In a cycloidal reducer two discs orbit and push round a ring of output pins. A loose roller on each pin, one per disc, turns the sliding into rolling.

- Pin: ground, hardened, 10.02 mm diameter, on a 66 mm circle.
- Disc hole: 14 mm, hardened, orbiting with a throw of 0.7 mm at up to 4,000 rpm. The disc is 9 mm wide.
- Two rollers share 20 mm of pin between two flanges and must turn freely.
- Load: 3.8 kN on the worst pin when accelerating, 6.1 kN in an emergency.
- Play in pin and disc together adds to the output's backlash. Keep it to 0.012 mm.
- Grease for life.
- 12,800 a year.

The outside diameter follows from the motion. A hole that orbits by 0.7 mm round a fixed pin needs a roller smaller than itself by twice that, so 14 - 1.4 = 12.6 mm, less 0.002 mm to run free. The bore is 10.028 mm, 0.008 mm over the pin for a grease film. Total play is 0.010 mm. Parts are sorted by size and picked to fit, which is cheaper than holding every one to that.

The wall is then about 1.3 mm and both faces carry load, so the sleeve is 100Cr6, hardened through and ground inside and out. Pressure on the pin is 3,800 / (10 × 9) = 42 MPa.

At 9.9 mm long, two sleeves leave 0.2 mm of end play in their 20 mm. It is a plain tube with 0.3 mm chamfers, turned and parted from bar, which suits thousands a year.

The part in FreeCAD (millimetres):

```python
"""Pin sleeve."""

import FreeCAD as App
import Part
from FreeCAD import Vector

EDGE = 0.3
GRADE = 0.004  # the sleeve has half of this as play in the disc and twice this on its pin; sleeves are sorted in steps of 0.002 and picked to fit
PRESS = 0.02
FLOAT = 0.1  # end play
ECCENTRIC = 0.7
DISC_W = 9
SPACER_W = 1.6
STAGE_W = 2 * (DISC_W + 2 * FLOAT) + SPACER_W
CARRIER_PIN_D = 10
DISC_HOLE_D = 14
SLEEVE_OD, SLEEVE_ID = DISC_HOLE_D - 2 * ECCENTRIC - GRADE / 2, CARRIER_PIN_D + PRESS + 2 * GRADE  # it rolls in the disc, and slides on its pin
SLEEVE_L = STAGE_W / 2 - FLOAT


def wall(d, length, chamfer_size=EDGE):
    return [(d, 0, chamfer_size), (d, length, chamfer_size)]


SLEEVE_WALLS = wall(SLEEVE_OD, SLEEVE_L), wall(SLEEVE_ID, SLEEVE_L)


def outline(outside, inside):
    """The closed half section between two walls, as (radius, z), with its chamfers."""
    corners = [*outside, *reversed(inside)]
    places, points = [Vector(d / 2, 0, z) for d, z, size in corners], []
    for k, (corner, place) in enumerate(zip(corners, places)):
        size = corner[2]
        neighbours = places[k - 1], places[(k + 1) % len(places)]
        points += [place + (n - place).normalize() * size for n in neighbours]
    return [(p.x, p.z) for p in points]


def half_section(outside, inside):
    points = [Vector(r, 0, z) for r, z in outline(outside, inside)]
    return Part.Face(Part.makePolygon(points + points[:1]))


sleeve = half_section(*SLEEVE_WALLS).revolve(Vector(0, 0, 0), Vector(0, 0, 1), 360)

result = sleeve
Part.show(result)
```
